One pin joins a grapple's cylinder and its timing rod to four levers on the driven tine. The levers are 15 mm thick with 35 mm bores, and the stack measures 171 mm over the outer two. From its middle, the cylinder's eye sits 56.5 mm to the rear and the rod's eye 56.5 mm to the front, each with a 27 mm wide hardened bush in a 28 mm gap.

The cylinder pushes with up to 100 kN while the eyes swing slowly through about 100°. Both bushes need grease from the front. The pin must not turn in the levers, and it goes in and out through a 50 mm hole in a frame plate ahead of the stack. Mud and water reach it. The yearly number is 40.

With 100 kN in one fork, the pin is in double shear: 50 kN on about 870 mm² beside the grease bore is 58 MPa. Bending across the fork gives about 176 MPa (741 Nm / 4,209 mm³). Quenched and tempered 42CrMo4 carries both easily. The bush presses with about 120 MPa, so the turned shank is induction-hardened and ground, to 34.95 mm for the 35 mm bores. In a sharp corner under the head the wheel would leave a ridge of grinding stock, and the front lever's bore has only 0.05 mm of play for it. So the wheel runs out into a relief there, 2.5 mm wide and 0.3 mm deep, which takes 2.5 mm of the shank's 15 mm in that lever. Its corner has a 0.3 mm radius, which stays clear of the edge of the bore.

The head is 46 mm across, to pass the 50 mm hole. A flat on it, 19 mm from the axis, rests against a keeper on the lever and stops the pin turning. The far end has an M20 thread, 32 mm long, for a locknut.

Grease enters at the head through an M12 × 1 nipple. An 11 mm bore runs 152 mm deep, just past the middle of the far eye, and a 4 mm cross hole opens under the middle of each bush.

The model, in CadQuery:

```python
"""Lever pin. The origin lies under the head, on the front face of the stack; z points to the front, and the stack's middle is at z = -85.5."""

import cadquery as cq

LEAD = 1  # lead-in of bores and shaft ends
PLAY = 0.05  # pins f7 in H7 holes
EYE_PIN = 35
PIN_HEAD = 46
PIN_THREAD = (20, 2.5, 32)  # size, pitch, length
HEAD_T, HEAD_FLAT = 6, 1.5  # a head's flat lies this far outside the shank, against a welded keeper
RELIEF_W, RELIEF_DEPTH = 2.5, 0.3  # under the head, where the grinding wheel runs out; its corner radius equals its depth
NIPPLE_PITCH, NIPPLE_DEPTH, GREASE_OUT = 1, 8, 4
LARGE_NIPPLE = 12  # long pins take a wider way and an M12 x 1 nipple
FORK_GAP = 28
TINE_T = 15
INNER_TINE_Y = 35
LINK_Y = INNER_TINE_Y + TINE_T / 2 + FORK_GAP / 2
LEVER_Y = INNER_TINE_Y + TINE_T + FORK_GAP

grip = 2 * LEVER_Y + TINE_T
stud, head, top, shank = PIN_THREAD[0] / 2, PIN_HEAD / 2, HEAD_T, (EYE_PIN - PLAY) / 2
shoulder, end = -grip, -grip - PIN_THREAD[2]

part = (
    cq.Workplane("XZ")
    .moveTo(0, end)
    .lineTo(stud - 1.5, end)
    .lineTo(stud, end + 1.5)
    .lineTo(stud, shoulder)
    .lineTo(shank - LEAD, shoulder)
    .lineTo(shank, shoulder + LEAD)
    .lineTo(shank, -RELIEF_W)
    .lineTo(shank - RELIEF_DEPTH, -RELIEF_W)
    .lineTo(shank - RELIEF_DEPTH, -RELIEF_DEPTH)
    .tangentArcPoint((RELIEF_DEPTH, RELIEF_DEPTH))
    .lineTo(head, 0)
    .lineTo(head, top - LEAD)
    .lineTo(head - LEAD, top)
    .lineTo(0, top)
    .close()
    .revolve(360, (0, 0), (0, 1))
)

flat = (
    cq.Workplane("XY")
    .box(head, 2 * head, top, centered=(False, True, False))
    .translate((EYE_PIN / 2 + HEAD_FLAT, 0, 0))
)

# Mouth and depth of the drilling from the nipple to the farthest outlet.
mouth = cq.Workplane("XY", origin=(0, 0, top))
depth = top + grip / 2 + LINK_Y + GREASE_OUT
nipple = mouth.circle(LARGE_NIPPLE / 2).extrude(-NIPPLE_DEPTH)
grease_way = mouth.circle((LARGE_NIPPLE - NIPPLE_PITCH) / 2).extrude(-depth)
outlets = (
    cq.Workplane("YZ")
    .pushPoints([(0, -grip / 2 + LINK_Y), (0, -grip / 2 - LINK_Y)])
    .circle(GREASE_OUT / 2)
    .extrude(EYE_PIN / 2)
)

result = part.cut(flat).cut(nipple).cut(grease_way).cut(outlets)
```
